A vision computer stands on the bench beside a robot. This is the lower part of its housing. Heights are from the circuit board's underside.

- Board: 98.4 x 80.4 x 1.6 mm, with holes for M2.5 at ±46.5, ±37.5 mm from its middle.
- Seven ports hang under the board's front edge and reach to 0.2 mm behind the housing's front face. Middle, width and depth in mm: -38, 7, 14.5; -30, 7, 14.5; -16, 15, 6.5; -2, 8, 6; 8, 7, 14.5; 22.5, 16, 14; 37, 10.5, 10.5.
- Lid: flat, resting on the rim at 6.5 mm. Four posts with M2.5 threads come down to the board, and a lip 84.6 mm wide and 2 mm thick closes the front from 1.6 mm up.
- A window pane, 86 x 17 x 1 mm with round ends, is bonded into the rear face.
- Room with the lid on: 120 x 100 x 30 mm. No screws in sight from above.
- 300 a year.

Ports that reach into the front wall can't be slid in from behind, so the board has to drop in from above. The front wall therefore has notches open at the top, 0.2 mm wider than each port on either side. The lid's lip closes the front above the board. Below the lip a slit 1.6 mm high stays open, with the board's edge 2.8 mm behind the front face.

The ports at -38 and -30 share one opening, and so do those at 22.5 and 37. Separate notches would leave two strips of wall that are too thin: 0.6 mm between the first pair, standing free for 14.7 mm, and 0.85 mm between the second, free for 10.7 mm. A sideways push of about 3 N at its tip would bend the first for good. Without the strips, gaps of 1 mm and 1.25 mm between these ports stay open into the case.

The notches are 4 mm deep, though the wall is only 2.5 mm thick. If they ended 3.5 mm behind the front face, the port at 37 would run 0.13 mm into the rounded corner between wall and post. At 4 mm it keeps its 0.2 mm there too.

The case is milled from a block of 6061-T6 and painted dark. It measures 104 x 86 x 24.5 mm, with 2.5 mm walls and a 2 mm floor. The deepest ports end 1.5 mm above that floor.

A post is left standing in each corner, and the board rests on all four. M2.5 x 20 screws come up through them from below, with their heads sunk 2.7 mm. They pass the board and pull the lid down, so four screws hold everything and none shows from above.

The window lies in a 1.1 mm recess in the rear wall, 0.1 mm below the outside, with 1.4 mm of wall behind it.

The model, in build123d:

```python
"""Computer case. z = 0 is its underside, and the board's underside lies at z = 18; the ports look toward -y."""

from dataclasses import dataclass, replace
from functools import cache
from build123d import *

Y = Vector(0, 1, 0)
Z = Vector(0, 0, 1)
CUT = Mode.SUBTRACT
PITCH = {1.6: 0.35, 2: 0.4, 2.5: 0.45, 3: 0.5, 4: 0.7, 5: 0.8, 8: 1.25, 16: 1.5, 20: 1.5, 25: 1.5}
CLEARANCE = {1.6: 1.8, 2: 2.4, 2.5: 2.9, 3: 3.4, 4: 4.5, 5: 5.5, 8: 9}
CAP_HEAD = {1.6: (3, 1.5), 2: (3.8, 1.5), 2.5: (4.5, 2), 3: (5.5, 2.5), 4: (7, 3), 5: (8.5, 4), 8: (13, 6)}   # across, key
BUTTON_HEAD = {2.5: (4.7, 1.4), 3: (5.7, 1.65), 4: (7.6, 2.2)}                                              # across, high
COUNTERBORE = {2: 4.3, 2.5: 5, 3: 6, 4: 8, 5: 9.5, 8: 14}
SUNK_HEAD = 2.24                       # ISO 10642: head over thread
BOARD = 1.6
COMPUTER = (104, 86, 26)
COMPUTER_CORNER = 6
COMPUTER_WALL = 2.5
COMPUTER_LID = 1.5
PORT_TOP, PORT_LIP, GLASS = 18, 85, (86, 17, 1)
PORTS = {"USB 1": (-38, 7, 14.5), "USB 2": (-30, 7, 14.5), "HDMI": (-16, 15, 6.5), "Power jack": (-2, 8, 6),
         "USB 3": (8, 7, 14.5), "Network": (22.5, 16, 14), "Power key": (37, 10.5, 10.5)}   # middle, wide, high


def corners(a, b):
    return [(i * a, j * b) for i in (-1, 1) for j in (-1, 1)]


def point(frame, *p):
    return (frame * Pos(*p)).position


def way(frame, direction):
    return point(frame, direction) - frame.position


def facing(at, direction, x=None):
    return Plane(at, x_dir=x, z_dir=direction).location


def turn(outline, at=Location(), mode=Mode.ADD, lead=0.0, blend=0.0):
    """Revolves corners (diameter, z) about z; lead chamfers the square outside corners, blend rounds all."""
    line = [Vector(d / 2, z) for d, z in outline]
    sense = sum(a.cross(b).Z for a, b in zip(line, line[1:] + line[:1]))
    points = []
    for a, p, b in zip(line[-1:] + line, line, line[1:] + line[:1]):
        u, v = a - p, b - p
        square = lead and p.X > 0 and abs(u.dot(v)) < 1e-9 and v.cross(u).Z * sense > 0 and min(u.length, v.length) > 2.6 * lead
        points += [p + u.normalized() * lead, p + v.normalized() * lead] if square else [p]
    with BuildSketch(Plane.XZ) as half:
        Polygon(*points, align=None)
        if blend:
            fillet([v for v in half.vertices() if v.X > 0], blend)
    revolve(at * half.sketch, Axis(at.position, way(at, Z)), mode=mode)


def upright(sketch, z0, z1, mode=Mode.ADD):
    """Extrudes an (x, y) sketch."""
    extrude(Pos(0, 0, z0) * sketch, abs(z1 - z0), dir=Z * (z1 - z0), mode=mode)


def across(sketch, y0, y1, mode=Mode.ADD):
    """Extrudes an (x, z) sketch."""
    extrude(Pos(0, y0, 0) * (Plane.XZ * sketch), abs(y1 - y0), dir=Y * (y1 - y0), mode=mode)


def oblong(a0, a1, b0, b1, r=0):
    with BuildSketch() as s:
        with Locations(((a0 + a1) / 2, (b0 + b1) / 2)):
            RectangleRounded(abs(a1 - a0), abs(b1 - b0), r) if r else Rectangle(abs(a1 - a0), abs(b1 - b0))
    return s.sketch


@dataclass(frozen=True)
class Holes:
    """Like holes: their mouths, and the way out of them. kind: drill, spot (flat floor), tap, ream, seat (bored H7) or mill."""
    d: float
    depth: float
    at: list
    out: Vector
    kind: str = "drill"
    through: bool = True
    head: tuple = ()       # counterbore: diameter, depth
    sink: float = 0        # countersink, or lead-in: diameter

    def placed(self, frame):
        return replace(self, at=[point(frame, p) for p in self.at], out=way(frame, self.out))

    @property
    def core(self):
        return round(self.d - PITCH[self.d], 1) if self.kind == "tap" else self.d

    @property
    def drilled(self):
        return self.depth + (2 * PITCH[self.d] if self.kind == "tap" and not self.through else 0)

    def threads(self):
        return [{"male": False, "d": self.d, "pitch": PITCH[self.d], "from": list(p), "to": list(p - self.out * self.depth)} for p in self.at]


def drill(*groups):
    cutters = []
    for h in groups:
        top = -h.head[1] if h.head else 0
        mouth = [(h.head[0], 0), (h.head[0], top)] if h.head else []
        mouth += [(h.sink, top), (h.d, top - (h.sink - h.d) / 2)] if h.sink else [(h.d, top)]
        floor = [(h.d, -h.depth)] + ([(h.core, -h.depth), (h.core, -h.drilled)] if h.drilled > h.depth else [])
        section = Face(Wire.make_polygon([(d / 2, 0, z) for d, z in [(0, 0), *mouth, *floor, (0, -h.drilled)]]))
        cutters += [facing(p, h.out) * Solid.revolve(section, 360, Axis.Z) for p in h.at]
    add(cutters, mode=CUT)


@dataclass(frozen=True)
class Screws:
    """Like screws: where their heads bear, and the thickness that they clamp."""
    m: float
    length: float
    grip: float
    at: list
    out: Vector
    norm: str = "ISO4762"

    def placed(self, frame):
        return replace(self, at=[point(frame, p) for p in self.at], out=way(frame, self.out))

    def clear(self, sunk=0, wide=0, skip=0):
        """The holes in what is clamped: counterbored by sunk, or starting skip under the head."""
        head = (wide or COUNTERBORE[self.m], sunk) if sunk else ()
        sink = SUNK_HEAD * self.m if self.norm == "ISO10642" else 0
        return Holes(CLEARANCE[self.m], self.grip + sunk - skip, [p + self.out * (sunk - skip) for p in self.at], self.out, head=head, sink=sink)

    def tapped(self, through=0):
        depth = through or round(self.length - self.grip + 1.5 * PITCH[self.m] + 0.15, 1)
        return Holes(self.m, depth, [p - self.out * self.grip for p in self.at], self.out, "tap", bool(through))

    def fitted(self, *frames):
        return [frame * facing(p, self.out) * make_screw(self.norm, self.m, self.length) for frame in frames for p in self.at]

    @property
    def bought(self):
        return f"{self.norm} M{self.m}x{self.length}"


@cache
def make_screw(norm, m, length):
    shank = [(0, -length), (0.78 * m, -length), (m, 0.11 * m - length)]
    head, key = CAP_HEAD[m]
    with BuildPart() as p:
        if norm == "ISO4762":
            top = m
            turn([*shank, (m, 0), (head, 0), (head, 0.9 * m), (0.91 * head, m), (0, m)])
        elif norm == "ISO7380":
            (head, top), key = BUTTON_HEAD[m], 0.62 * m
            turn([*shank, (m, 0), (head, 0), (head, 0.15 * top), (0.8 * head, 0.68 * top), (0.45 * head, top), (0, top)])
        elif norm == "ISO10642":
            top, key = 0, 0.62 * m
            turn([*shank, (m, (1 - SUNK_HEAD) * m / 2), (SUNK_HEAD * m, 0), (0, 0)])
        else:
            top, key = 0, 0.5 * m
            turn([*shank, (m, 0), (0, 0)])
        with BuildSketch(Plane.XY.offset(top)):
            RegularPolygon(key / 2, 6, major_radius=False)
        extrude(amount=-0.45 * m, mode=CUT)
    return p.part


def cornered(size, wall, boss, r):
    """A pocket that leaves a post in each corner."""
    a, b = size[0] / 2 - wall, size[1] / 2 - wall
    with BuildSketch() as s:
        add(oblong(-a, a, boss - b, b - boss, r))
        add(oblong(boss - a, a - boss, -b, b, r))
    return s.sketch


CASE_TOP, PORT_WALL, CASE_SINK = COMPUTER[2] - COMPUTER_LID, -COMPUTER[1] / 2, 2.7
CASE_FLOOR = 2
NOTCH_DEPTH = COMPUTER_WALL + 1.5      # past the rounded corner between wall and post
SHARED_NOTCHES = (("USB 1", "USB 2"), ("Network", "Power key"))   # a strip of wall between these would be under 1 mm wide
CASE_SPOTS = corners(COMPUTER[0] / 2 - 5.5, COMPUTER[1] / 2 - 5.5)
CASE_SCREWS = Screws(2.5, 20, PORT_TOP + BOARD - CASE_SINK, [Vector(x, y, CASE_SINK) for x, y in CASE_SPOTS], -Z)
CASE_HOLES = {"Lid screws": replace(CASE_SCREWS, grip=PORT_TOP - CASE_SINK).clear(CASE_SINK)}


def computer_outline(inset=0):
    return oblong(inset - COMPUTER[0] / 2, COMPUTER[0] / 2 - inset, inset - COMPUTER[1] / 2, COMPUTER[1] / 2 - inset, COMPUTER_CORNER - inset)


def port_notches():
    with BuildSketch() as s:
        for x, wide, high in PORTS.values():
            add(oblong(x - wide / 2 - 0.2, x + wide / 2 + 0.2, PORT_TOP - high - 0.2, PORT_TOP + 2, 1.1))
        add(oblong(-PORT_LIP / 2, PORT_LIP / 2, PORT_TOP, COMPUTER[2] + 2, 1.1))
        for a, b in SHARED_NOTCHES:
            (ax, _, a_high), (bx, _, b_high) = PORTS[a], PORTS[b]
            add(oblong(ax, bx, PORT_TOP - min(a_high, b_high) - 0.2, PORT_TOP + 2))
    return s.sketch


def glass_outline(grow=0):
    with BuildSketch() as s:
        with Locations((0, COMPUTER[2] / 2 - 0.5)):
            SlotOverall(GLASS[0] + 2 * grow, GLASS[1] + 2 * grow)
    return s.sketch


def case_pocket():
    return cornered(COMPUTER, COMPUTER_WALL, 6.5, 3.2)


with BuildPart() as p:
    upright(computer_outline(), 0, CASE_TOP)
    upright(computer_outline(COMPUTER_WALL), PORT_TOP, CASE_TOP, CUT)
    upright(case_pocket(), CASE_FLOOR, CASE_TOP, CUT)
    across(port_notches(), PORT_WALL, PORT_WALL + NOTCH_DEPTH, CUT)
    across(glass_outline(0.2), -PORT_WALL - GLASS[2] - 0.1, -PORT_WALL, CUT)
    drill(*CASE_HOLES.values())

result = p.part
```
